A small hydraulic vane motor turns a log grapple. This ring surrounds its rotor and is the track on which the vanes run.

- Rotor: 76 mm diameter, 41.97 mm high, with 0.03 mm total end clearance. Six vanes stand out by up to 6 mm.
- Torque: 300 Nm after losses at 170 bar, in both directions, without side force on the rotor.
- Covers: one at each end, with a 110 H6 recess 2 mm deep. The ring centres one cover on the other.
- Ports in the covers lie at 45, 135, 225 and 315°, each about 37° long.
- The ring's end faces must cover an oil gallery between radii 46 and 49 mm and an O-ring groove between 50.2 and 52.8 mm.
- A 6 mm dowel at 44.5 mm radius, at 180°, sets its angle. Eight M8 bolts outside the ring clamp it between the covers and so hold it against the torque.
- Runs in hydraulic oil; 500 a year.

Two opposite lobes balance the oil's side force. With lands at 38.05 mm radius and lobes at 44 mm, the torque is 17 × 5.95 × 42 × 41 × 2 = 348 Nm before losses. A deeper lobe would soon reach the gallery at 46 mm.

The lobes lie midway between ports, at 90 and 270°, and keep a constant radius there, so a vane does not slide while it seals. Straight ramps leave the lands tangentially and blend into the lobes with 8 mm fillets.

The wall behind a lobe is 11 mm, so oil all round would give a hoop stress of 17 × 44 / 11 = 68 MPa. But the oil presses on two opposite quarters at a time and bends the ring oval. The worst place is where a lobe begins, 11° from the middle of a port. The wall there is only 11 mm and its mean radius 49.5 mm, so bending adds about 0.193 × 17 × 49.5² × 6 / 11² = 399 MPa if the covers give no support. The sum, 467 MPa, is under half of the steel's yield strength of about 1100 MPa. Strength is easy; wear decides the material. I take steel sold at 450 HB and mill the track hard, because a quench afterwards would distort it. Faces and outside are ground, to 42 mm high and 109.97 mm across. The dowel hole is 6.2 mm: it sets the angle and leaves centring to the recesses.

CAD program (FreeCAD, mm):

```python
"""Cam ring."""

from math import acos, cos, degrees, radians, sin

import FreeCAD as App
import Part
from FreeCAD import Vector

RING_D = 110
RING_H = 42
RING_PLAY, RING_EDGE = 0.03, 0.3  # the mean of g5 in H6, both ground: the ring centres one cover on the other
ROTOR_D, LOBE_R, RAMP_START, RAMP_FILLET = 76, 44, 23, 8  # 130 cm3 a turn
LAND_R = ROTOR_D / 2 + 0.05
DOWEL_R = 44.5
DOWEL_HOLE = 6.2


def polar(radius, angle):
    return Vector(radius * cos(radians(angle)), radius * sin(radians(angle)), 0)


DOWEL_AT = Vector(-DOWEL_R, 0, 0)


def cam_bore():
    """Two lands on the x axis, two lobes on the y axis, and a tangent ramp between each pair."""
    # The fillet's centre lies RAMP_FILLET inside both the ramp and the lobe
    centre_r = LOBE_R - RAMP_FILLET
    lobe_start = RAMP_START + degrees(acos((LAND_R - RAMP_FILLET) / centre_r))
    fillet_mid = (RAMP_START + lobe_start) / 2
    edges = []
    for turn in (0, 180):
        land_start = polar(LAND_R, turn - RAMP_START)
        land_end = polar(LAND_R, turn + RAMP_START)
        next_land = polar(LAND_R, turn + 180 - RAMP_START)

        centre_1 = polar(centre_r, turn + lobe_start)
        ramp_1 = centre_1 + polar(RAMP_FILLET, turn + RAMP_START)
        mid_1 = centre_1 + polar(RAMP_FILLET, turn + fillet_mid)
        lobe_1 = polar(LOBE_R, turn + lobe_start)

        centre_2 = polar(centre_r, turn + 180 - lobe_start)
        ramp_2 = centre_2 + polar(RAMP_FILLET, turn + 180 - RAMP_START)
        mid_2 = centre_2 + polar(RAMP_FILLET, turn + 180 - fillet_mid)
        lobe_2 = polar(LOBE_R, turn + 180 - lobe_start)

        edges += [
            Part.Arc(land_start, polar(LAND_R, turn), land_end).toShape(),
            Part.LineSegment(land_end, ramp_1).toShape(),
            Part.Arc(ramp_1, mid_1, lobe_1).toShape(),
            Part.Arc(lobe_1, polar(LOBE_R, turn + 90), lobe_2).toShape(),
            Part.Arc(lobe_2, mid_2, ramp_2).toShape(),
            Part.LineSegment(ramp_2, next_land).toShape(),
        ]
    return Part.Face(Part.Wire(edges))


cam = Part.makeCylinder((RING_D - RING_PLAY) / 2, RING_H)
cam = cam.makeChamfer(RING_EDGE, [e for e in cam.Edges if isinstance(e.Curve, Part.Circle)])
cam = cam.cut(cam_bore().extrude(Vector(0, 0, RING_H)))
cam = cam.cut(Part.makeCylinder(DOWEL_HOLE / 2, RING_H, DOWEL_AT))

result = cam
Part.show(result)
```
